This housing forms the elbow of a 20 kg robot arm, 0.9 m out from its shoulder, 1,200 a year, with gear oil in its front. Measured in mm from the elbow axis (y, with x forward and z up), it takes a reducer case (132 pilot, face y −76, sixteen M6 on 146), its coaxial motor (70 pilot, face y −15, four M6 on 90) and three wrist motors (50 pilots, faces x 49, four M5 on 70) at y/z 42/100.7, −37/166 and 37/166, with pinion bearings 26, 26 and 42 across ending at x 72, 93 and 84. A neck closes it at x 115 with seven M8 and two 6 mm dowels, over a 128 mm wheel whose shaft, at 17.4/33.1, has a sliding, spring-loaded 32 × 10 bearing from x 62; a stop lug seated at y −90 brings 11.6 kN, which meets it at y −134, through four M8 and a 10 mm dowel, and light covers screw on.

Four motors, a reducer and an oil room have to share one body far out on the arm. A sand casting in A356 gives the hollows from cores and weighs little over a third of an iron one.

A 21 mm wall, from x 49 to 70, parts the wrist motors from the oil. It holds their pilots, and their M5 holes end nearly 4 mm before the gear room. The pinions pass through it in open needle bearings, so an O-ring round each pilot and a seal on each motor's shaft must hold the oil back.

The elbow reducer's seat and its motor's pilot are bored from the same side in one set-up, so that the input gear runs true. The gear room is milled to 130 mm round the 128 mm wheel, which leaves 1 mm all round where a raw wall could rub.

The shaft's bearing seat is 0.008 mm loose and 1.6 mm deeper than the ring. The ring can slide there on a wave washer. A dowel in a reamed 10 mm hole takes the stop lug's side force, and four M8 threads, 18 mm deep, hold the lug against tipping.

The part in build123d (millimetres):

```python
"""Elbow housing."""

import math
from dataclasses import dataclass
from functools import cache
from build123d import *

FOREARM_Z = 115
LIMITS = {1: (-180, 180), 2: (-95, 155), 3: (-180, 75), 4: (-400, 400), 5: (-120, 120), 6: (-400, 400)}
DRAFT = 1.5
LEAD_IN = 0.6
PUSH = 0.008  # play of a ring or hub that is pushed on by hand
PILOT_PLAY = 0.02  # the middle of H7, for the seats of the reducers
CENTRE = ((0, 0),)
PITCH = {3: 0.5, 4: 0.7, 5: 0.8, 6: 1, 8: 1.25, 10: 1.5, 12: 1.75, 16: 2, 20: 2.5}
DRILL_POINT, TWIST_POINT = 140, 118


def sin(degrees):
    return math.sin(math.radians(degrees))


def cos(degrees):
    return math.cos(math.radians(degrees))


def tan(degrees):
    return math.tan(math.radians(degrees))


def polar(radius, angle, about=(0, 0)):
    return about[0] + radius * cos(angle), about[1] + radius * sin(angle)


def turned(spot, angle):
    return spot[0] * cos(angle) - spot[1] * sin(angle), spot[0] * sin(angle) + spot[1] * cos(angle)


def bolt_circle(diameter, count, start=0, about=(0, 0)):
    return [polar(diameter / 2, start + 360 * k / count, about) for k in range(count)]


def grid(us, vs):
    return [(u, v) for u in us for v in vs]


def point(axis, spot, level):
    """The point at that level of an axis; spot holds the two other coordinates in the order x, y, z."""
    place = list(spot[:2])
    place.insert("xyz".index(axis), level)
    return Vector(*place)


def along(axis, level, way=1, spot=(0, 0), turn=0):
    """A place whose z points along the axis (way 1) or against it (way -1)."""
    plane = Plane(point(axis, spot, level), point(axis, (1, 0), 0), point(axis, (0, 0), way))
    return plane.location * Rot(0, 0, turn)


def outline(axis, level, corners):
    """A polygon square to the axis; a third number at a corner rounds it."""
    places = [point(axis, c, level) for c in corners]
    spans = []
    for k, (corner, here) in enumerate(zip(corners, places)):
        if len(corner) < 3:
            spans.append((here, None, here))
            continue
        back, on = (places[k - 1] - here).normalized(), (places[(k + 1) % len(places)] - here).normalized()
        half, radius = back.get_angle(on) / 2, corner[2]
        middle = here + (back + on).normalized() * (radius / sin(half) - radius)
        spans.append((here + back * (radius / tan(half)), middle, here + on * (radius / tan(half))))
    edges = []
    for (start, middle, end), following in zip(spans, spans[1:] + spans[:1]):
        if middle is not None:
            edges.append(Edge.make_three_point_arc(start, middle, end))
        if (following[0] - end).length > 1e-6:
            edges.append(Edge.make_line(end, following[0]))
    return Face(Wire(edges))


def oblong(u0, u1, v0, v1, radius=0):
    return [(u, v, radius) if radius else (u, v) for u, v in ((u0, v0), (u1, v0), (u1, v1), (u0, v1))]


def spun(profile, axis="z", spot=(0, 0)):
    """A body of revolution from (radius, level) corners."""
    return along(axis, 0, 1, spot, 7) * Solid.revolve(outline("y", 0, profile), 360, Axis.Z)


def boss(diameter, start, end, axis="z", spot=(0, 0), edge=2):
    """A cast boss that has the diameter at its free end."""
    root = diameter / 2 + abs(end - start) * tan(2 * DRAFT)
    return spun([(0, start), (root, start), (diameter / 2, end, edge), (0, end)], axis, spot)


def prism(axis, corners, start, end, taper=0):
    face, run = outline(axis, start, corners), point(axis, (0, 0), end - start)
    if not taper:
        return Solid.extrude(face, run)
    if face.normal_at().dot(run) < 0:
        face = outline(axis, start, corners[::-1])
    return Solid.extrude_taper(face, run, taper)


def slab(axis, corners, start, parting, end):
    """A prism with draft to both sides of the mould's parting."""
    return prism(axis, corners, parting, start, DRAFT) + prism(axis, corners, parting, end, DRAFT)


@dataclass
class Cut:
    """One machined feature, from its mouth (top) to its floor along an axis, at each spot.

    kind: face (a flat), back (a flat under a lug), pocket, bore (a fit), mouth (a lead-in), seat (both), flare (a lead-in at the far end), sink (a counterbore), drill, ream or tap.
    size: a diameter, or (length, width, corner radius), lying at the angle.
    cored: the opening that is there already; island: what is left standing in the middle; jigged: reamed to the bottom, behind a twist drill."""

    kind: str
    axis: str
    size: object
    top: float
    floor: float
    spots: object = CENTRE
    cored: float = 0
    island: float = 0
    through: bool = False
    fine: float = 0
    angle: float = 0
    jigged: bool = False

    @property
    def way(self):
        return 1 if self.top > self.floor else -1

    @property
    def depth(self):
        return abs(self.top - self.floor)

    @property
    def pitch(self):
        return self.fine or PITCH[self.size]

    def solids(self):
        if isinstance(self.size, tuple):
            length, width, radius = self.size
            corners = [turned(c, self.angle) for c in oblong(-length / 2, length / 2, -width / 2, width / 2)]
            return [prism(self.axis, [(u + a, v + b, radius) for a, b in corners], self.top, self.floor) for u, v in self.spots]
        r, deep, cone = self.size / 2, self.depth, 0 if self.through else 1 / tan(DRILL_POINT / 2)
        if self.kind == "seat":
            steps = [(0, 0), (r + LEAD_IN, 0), (r, LEAD_IN), (r, deep), (0, deep)]
        elif self.kind == "mouth":
            steps = [(0, 0), (r + LEAD_IN, 0), (r + LEAD_IN - deep, deep), (0, deep)]
        elif self.kind == "flare":
            steps = [(0, 0), (r, 0), (r + deep, deep), (0, deep)]
        elif self.jigged:
            steps = [(0, 0), (r, 0), (r, deep), (r - 0.1, deep), (0, deep + (r - 0.1) / tan(TWIST_POINT / 2))]
        elif self.kind in ("tap", "ream") and not self.through:
            core, more = (r - self.pitch / 2, 3 * self.pitch) if self.kind == "tap" else (r - 0.1, 1)
            core = round(2 * core + 0.001, 1) / 2
            steps = [(0, 0), (r, 0), (r, deep), (core, deep), (core, deep + more), (0, deep + more + core * cone)]
        elif self.kind == "drill":
            steps = [(0, 0), (r, 0), (r, deep), (0, deep + r * cone)]
        else:
            steps = oblong(self.island / 2, r, 0, deep)
        return [spun([(radius, self.top - self.way * down) for radius, down in steps], self.axis, spot) for spot in self.spots]


def machine(cuts):
    """Takes the features out of the part that is being built."""
    for holes_now in (False, True):
        tools = [tool for cut in cuts.values() if (cut.kind in ("drill", "ream", "tap")) == holes_now for tool in cut.solids()]
        if tools:
            add(tools, mode=Mode.SUBTRACT)


def zero_mark(axis, top, floor, spot, length, angle=0):
    """One of the two notches that stand in line when a joint is at zero."""
    return Cut("face", axis, (length, 3, 1.5), top, floor, [spot], angle=angle)


@dataclass(frozen=True)
class Motor:
    square: float
    length: float
    flange: float
    pilot: float
    circle: float
    screw: int
    shaft: float
    shaft_length: float
    end_screw: int
    end_depth: float
    kg: float
    rating: str

    def spots(self, about=(0, 0)):
        return bolt_circle(self.circle, 4, 45, about)

    def shaft_cuts(self):
        """The tapped centre hole of DIN 332 in the shaft's end."""
        return {"end thread": Cut("tap", "z", self.end_screw, self.shaft_length, self.shaft_length - self.end_depth)}


MEDIUM = Motor(80, 174, 10, 70, 90, 6, 16, 32, 5, 12.5, 4.6, "1.1 kW, 3.5 Nm, 10 Nm peak, 4 A")
SMALL = Motor(60, 145, 8, 50, 70, 5, 11, 25, 4, 10, 1.8, "0.4 kW, 1.3 Nm, 3.8 Nm peak, 2 A")


@dataclass(frozen=True)
class Reducer:
    """Levels count from the carrier's output face toward the motor."""

    carrier: float
    length: float
    body: float
    flange: float
    flange_from: float
    flange_to: float
    case_circle: float
    case_screws: int
    case_screw: int
    out_circle: float
    out_screws: int
    out_screw: int
    bore: float
    ratio: float
    kg: float
    rating: str

    def case_spots(self, about=(0, 0)):
        return bolt_circle(self.case_circle, self.case_screws, 180 / self.case_screws, about)

    def out_spots(self, about=(0, 0)):
        return bolt_circle(self.out_circle, self.out_screws, 0, about)

    def case_dowel(self, about=(0, 0)):
        return polar(self.case_circle / 2, 0, about)

    def out_dowel(self, about=(0, 0)):
        return polar(self.out_circle / 2 - 14, 180, about)


REDUCER_3 = Reducer(118, 66, 132, 159, 14, 28, 146, 16, 6, 88, 9, 10, 32, 141, 6.3, "412 Nm, 1029 Nm peak, tilt 1660 Nm, 3320 Nm momentary")
DAMPER_HEIGHT = 20
HUB_3_Y = -104
DAMPER_3_X = 51
ELBOW_HALF = 92
MOTOR_WALL = 49
GEAR_FLOOR = 72
SPLIT_X = 115
MOTOR_3_Y, OIL_3_Y, CASE_3_Y, ELBOW_RING_R = -15, -36, HUB_3_Y + REDUCER_3.flange_to, 94
LINE = (0, FOREARM_Z)
COUNTER_ANGLE = -78
COUNTER = polar(83.75, COUNTER_ANGLE, LINE)
MOTOR_4, MOTOR_5, MOTOR_6 = polar(72, 70, COUNTER), polar(63, 126, LINE), polar(63, 54, LINE)
WRIST_MOTORS = (MOTOR_4, MOTOR_5, MOTOR_6)
PINION_BEARINGS, PINION_BEARING_X = {4: (20, 26, 10), 5: (20, 26, 10), 6: (35, 42, 12)}, {4: 72, 5: 93, 6: 84}  # needle bearings and their shoulders
COUNTER_BEARING, WAVE_HEIGHT = (12, 32, 10), 1.6
COUNTER_X, COUNTER_ROOM = GEAR_FLOOR - COUNTER_BEARING[2], 130
ELBOW_SECTION = [(-ELBOW_HALF, -14, 20), (-60, -42, 30), (0, -48), (72, -45, 20), (ELBOW_HALF, -22, 15), (ELBOW_HALF, 238, 30), (0, 246), (-ELBOW_HALF, 238, 30)]
NECK_SCREWS = [(82, 180), (82, 69.5), (82, -8), (0, 235.5), (-82, 180), (-82, 30), (-60, -28)]  # in the middle of the joint's land
NECK_DOWELS = [(-62, 228), (66, -32)]  # a round pin, and a diamond pin that is relieved toward it
COVER_SCREW, COVER_SEAT_Y, COVER_PLAY = (14, 209), 78, 0.2
COVER_LUG_Y = COVER_SEAT_Y - COVER_PLAY
POD_EARS = [(90, -14), (96, -86), (-120, 10)]
EQUIPMENT = grid((63,), (110, 194))
DRAINS, ELBOW_PLUGS = [(-92, 50), (-96, -22)], grid((0,), (-52, 52))
STOPS_3, STOP_LUG = (LIMITS[3][0] - 3, LIMITS[3][1] + 3), (40, 45, 70)
LUG_TURN, LUG_SEAT_Y = STOPS_3[0] + 180, 2 - ELBOW_HALF
LUG_AT = (DAMPER_3_X + DAMPER_HEIGHT - 1 + STOP_LUG[0] / 2, 75)
LUG_DOWEL = (LUG_AT[0], LUG_AT[1] + 3)
LUG_SCREWS = bolt_circle(28, 4, 45, LUG_DOWEL)
ELBOW_BRACKET_FOOT = grid((89, 105), (156, 192))
ELBOW_CUTS = {
    "joint face": Cut("face", "x", (220, 326, 16), SPLIT_X + 7, SPLIT_X, [(0, 100)]),
    "neck threads": Cut("tap", "x", 8, SPLIT_X, SPLIT_X - 17, NECK_SCREWS),
    "dowel holes": Cut("ream", "x", 6, SPLIT_X, SPLIT_X - 8, NECK_DOWELS),
    "counter wheel room": Cut("pocket", "x", COUNTER_ROOM, SPLIT_X, GEAR_FLOOR + 9, [COUNTER], cored=COUNTER_ROOM - 12),
    "counter bearing face": Cut("face", "x", 52, GEAR_FLOOR + 4, GEAR_FLOOR, [COUNTER]),
    "counter bearing seat": Cut("seat", "x", COUNTER_BEARING[1] + PUSH, GEAR_FLOOR, COUNTER_X - WAVE_HEIGHT, [COUNTER]),
    "motor 4 pad": Cut("face", "x", (61, 61, 4), MOTOR_WALL - 5, MOTOR_WALL, [MOTOR_4]),
    "motor 5 and 6 pads": Cut("face", "x", (63, 63, 6), MOTOR_WALL - 5, MOTOR_WALL, [MOTOR_5, MOTOR_6]),
    "cover lug faces": Cut("face", "x", (20, 46, 8), -1, 38, grid((-COVER_LUG_Y - 10, COVER_LUG_Y + 10), (COVER_SCREW[1] + 1,))),
    "motor pilots": Cut("seat", "x", SMALL.pilot, MOTOR_WALL, MOTOR_WALL + 7, WRIST_MOTORS),
    **{f"pinion {n} {name}": cut for (n, (bore, outside, width)), spot in zip(PINION_BEARINGS.items(), WRIST_MOTORS) for name, cut in {
        "way": Cut("pocket", "x", outside + 3, MOTOR_WALL + 7, PINION_BEARING_X[n] - width - 1, [spot]),
        "bearing seat": Cut("seat", "x", outside, PINION_BEARING_X[n] - width - 1, PINION_BEARING_X[n], [spot]),
        "passage": Cut("pocket", "x", bore + 2, PINION_BEARING_X[n], PINION_BEARING_X[n] + 4, [spot])}.items()},
    "motor threads": Cut("tap", "x", 5, MOTOR_WALL, MOTOR_WALL + 14, [s for m in WRIST_MOTORS for s in SMALL.spots(m)]),
    "ring face": Cut("face", "y", 163, CASE_3_Y - 4, CASE_3_Y, cored=120),
    "reducer 3 seat": Cut("seat", "y", REDUCER_3.body + PILOT_PLAY, CASE_3_Y, -42, cored=120),
    "reducer 3 threads": Cut("tap", "y", 6, CASE_3_Y, CASE_3_Y + 13, REDUCER_3.case_spots()),
    "reducer 3 dowel hole": Cut("ream", "y", 6, CASE_3_Y, CASE_3_Y + 8, [turned(REDUCER_3.case_dowel(), 180)]),
    "motor 3 pilot": Cut("bore", "y", MEDIUM.pilot, OIL_3_Y, MOTOR_3_Y + 4),  # in one set-up with the reducer's seat
    "motor 3 lead-in": Cut("flare", "y", MEDIUM.pilot, MOTOR_3_Y - LEAD_IN, MOTOR_3_Y + 4),
    "zero mark": zero_mark("y", -ELBOW_HALF, 4 - ELBOW_HALF, (-88, 0), 14),
    "stop lug seat": Cut("face", "y", (54, 62, 8), -ELBOW_HALF, LUG_SEAT_Y, [turned(LUG_AT, LUG_TURN)]),
    "stop lug threads": Cut("tap", "y", 8, LUG_SEAT_Y, LUG_SEAT_Y + 18, [turned(spot, LUG_TURN) for spot in LUG_SCREWS]),
    "stop lug dowel hole": Cut("ream", "y", 10, LUG_SEAT_Y, LUG_SEAT_Y + 15, [turned(LUG_DOWEL, LUG_TURN)]),
    "bracket threads": Cut("tap", "y", 6, -ELBOW_HALF, -ELBOW_HALF + 12, ELBOW_BRACKET_FOOT),
    "drain holes": Cut("drill", "y", 6, 0, -9, DRAINS, through=True),
    "motor 3 face": Cut("face", "y", (84, 124, 40), MOTOR_3_Y + 4, MOTOR_3_Y),
    "oil ports": Cut("tap", "y", 10, OIL_3_Y, MOTOR_3_Y + 3, ELBOW_PLUGS, fine=1, through=True),
    "motor 3 threads": Cut("tap", "y", 6, MOTOR_3_Y, MOTOR_3_Y - 12, MEDIUM.spots()),
    **{f"{hand} cover thread": Cut("tap", "y", 6, s * COVER_LUG_Y, s * (COVER_LUG_Y - 14), [COVER_SCREW]) for hand, s in (("left", 1), ("right", -1))},

    "ear threads": Cut("tap", "y", 6, ELBOW_HALF, ELBOW_HALF - 12, POD_EARS),
    "equipment threads": Cut("tap", "y", 8, ELBOW_HALF + 4, ELBOW_HALF - 10, EQUIPMENT),
}


@cache
def elbow_housing_skin():
    with BuildPart() as skin:
        add(prism("x", ELBOW_SECTION, 30, 130))
        add(prism("z", [(48, -100), (45.5, 0), (48, 100), (SPLIT_X + 3, 100), (SPLIT_X + 6, 0), (SPLIT_X + 3, -100)], -60, 260), mode=Mode.INTERSECT)
        add(spun([(0, 1 - ELBOW_HALF), (ELBOW_RING_R - 2.5, 1 - ELBOW_HALF, 3), (ELBOW_RING_R, 0), (0, 0)], "y"))
        # A tub under motor 3 carries the pod, the cover over that motor
        add(slab("y", [(52, HOOD_FLOOR - 3, 4), (-112, HOOD_FLOOR - 3, 4), (-112, -27, 30), (-63, -92, 30), (60, -99, 6), (60, -30, 4)], -9, 0, ELBOW_HALF))
        add(slab("y", [(50, -98, 4), (107, -98, 10), (107, -59, 10), (86, -59, 6), (80, -78, 6), (50, -80, 4)], -8, 0, ELBOW_HALF))
        add(slab("y", oblong(-131, -104, -18, 21, 10), -8, 0, ELBOW_HALF))
        add(prism("y", [(48.2, 75, 4), (-104, 75, 4), (-104, -24, 26), (-59, -84, 26), (48.2, -90, 6)], ELBOW_HALF + 1, 0, DRAFT), mode=Mode.SUBTRACT)
        add(slab("y", oblong(2, 56, 199.5, 221, 6), -COVER_SEAT_Y - 2.5, 0, COVER_SEAT_Y + 2.5))
        add([boss(19, ELBOW_HALF - 2, ELBOW_HALF + 4, "y", spot, 1.5) for spot in EQUIPMENT])
        add([boss(10, ELBOW_HALF - 2, ELBOW_HALF + 4, "y", spot, 1) for spot in ((-121, -8), (96, -69))])  # rests for the fixture
        add(spun([(0, OIL_3_Y), (62, OIL_3_Y, 2), (63.5, CASE_3_Y - 3), (82, CASE_3_Y - 3), (83, -110), (0, -110)], "y"), mode=Mode.SUBTRACT)
        add([prism("y", oblong(10, front, 99, 133, 12), -100, floor, DRAFT) for front, floor in ((106, -65), (65, -56))], mode=Mode.SUBTRACT)  # cable channel
    return skin.part


@cache
def elbow_housing_room():
    """The rear half of the gear room and the recess of motor 3"""
    with BuildPart() as room:
        add(prism("x", oblong(-59, 70, 52, 216, 24), GEAR_FLOOR - 2, 170))
        add(spun([(0, GEAR_FLOOR - 2), (COUNTER_ROOM / 2 - 3, GEAR_FLOOR - 2, 4), (COUNTER_ROOM / 2 - 3, 170), (0, 170)], "x", COUNTER))
        add([prism("x", [(-70, -10, 20), (0, -10, 20), (0, 90, 20), (-50, 90, 10), (-70, 30, 20)], 86, 170), prism("x", oblong(-70, 0, 142, 220, 14), GEAR_FLOOR - 2, 170)])
        add(slab("y", oblong(-47, 44, -66, 66, 36), MOTOR_3_Y + 3, 0, 30))
        add(boss(48, GEAR_FLOOR - 4, GEAR_FLOOR + 3, "x", COUNTER), mode=Mode.SUBTRACT)
        add([boss(PINION_BEARINGS[n][1] + 14, GEAR_FLOOR - 4, x + 3, "x", spot) for (n, x), spot in zip(PINION_BEARING_X.items(), WRIST_MOTORS)], mode=Mode.SUBTRACT)
    return room.part


HOOD_FLOOR = 62

with BuildPart() as housing:
    add(elbow_housing_skin())
    add(elbow_housing_room(), mode=Mode.SUBTRACT)
    machine(ELBOW_CUTS)

result = housing.part
```
